Background: a plastic frame drives a socket's doors through steel arms, and each arm turns on a pin in the frame. 2,000 a year.

Positions along the pin, in mm from the socket's centre:

- The frame has a blind hole, 2.0 in diameter, from its outer face at 40 to its end at 23.8.
- A slot from 26.4 to 28.2 crosses the hole. The arm in it is 1.2 thick, with a 2.0 hole, and loads the pin with 56 N crosswise.
- A second slot, 1.3 x 4.8 and centred at 33.3, is open above and below, and is free for whatever retains the pin.
- From 35.6 to 38.2 the hole lies open to below.
- Nothing may project from the outer face.
- The pin must come out again for service, though its inner end can't be reached.
- 125 °C.

The blind hole lets the pin be pushed home without measuring, but nothing can then drive it out from behind. So it has two equal grooves, 0.5 mm wide and 1.5 mm in diameter. The inner one, at 33.3 mm, takes a DIN 6799 clip, which the second slot traps. The outer one, at 36.3 mm, lies where the hole is open below, and a blade in it levers the pin outward once the clip is off.

The pin is plain, without a head, turned from 303 bar. It is 15.5 mm long, so when pushed home it ends 0.7 mm inside the outer face. It needs that room: the clip, 0.4 mm thick, can slide 0.45 mm outward in its slot, and the groove adds 0.05 mm, so the pin can creep out by 0.5 mm. It then still ends 0.2 mm inside, where a 16 mm pin would stand 0.3 mm proud, which the brief forbids. The inner end has a small chamfer to find the hole beyond the slots.

At 1.96 mm in diameter it turns freely in the arm. It is held on both sides of the arm's slot, so 56 N is shared by two sections of 3 mm²: about 9 MPa in shear. The grooves are well away from there.

The part in CadQuery (millimetres):

```python
"""Frame pin. Z starts at its outer end and runs inward, towards the socket's centre."""

import cadquery as cq

CLIP_X = 33.3
PIN_D = 1.96
PIN_CHAMFER = 0.15
GROOVE_D = 1.5
GROOVE_W = 0.5
FRAME_PIN_X, FRAME_PIN_L, PULL_X = 23.8, 15.5, 36.3
FRAME_PIN_GROOVES = [FRAME_PIN_X + FRAME_PIN_L - x - GROOVE_W / 2 for x in (CLIP_X, PULL_X)]


def grooved_pin(length, *grooves):
    pin = cq.Workplane("XY").circle(PIN_D / 2).extrude(length).faces(">Z").edges().chamfer(PIN_CHAMFER)
    for z in grooves:
        groove = cq.Workplane("XY", origin=(0, 0, z)).circle(PIN_D).circle(GROOVE_D / 2).extrude(GROOVE_W)
        pin = pin.cut(groove)
    return pin


result = grooved_pin(FRAME_PIN_L, *FRAME_PIN_GROOVES)
```
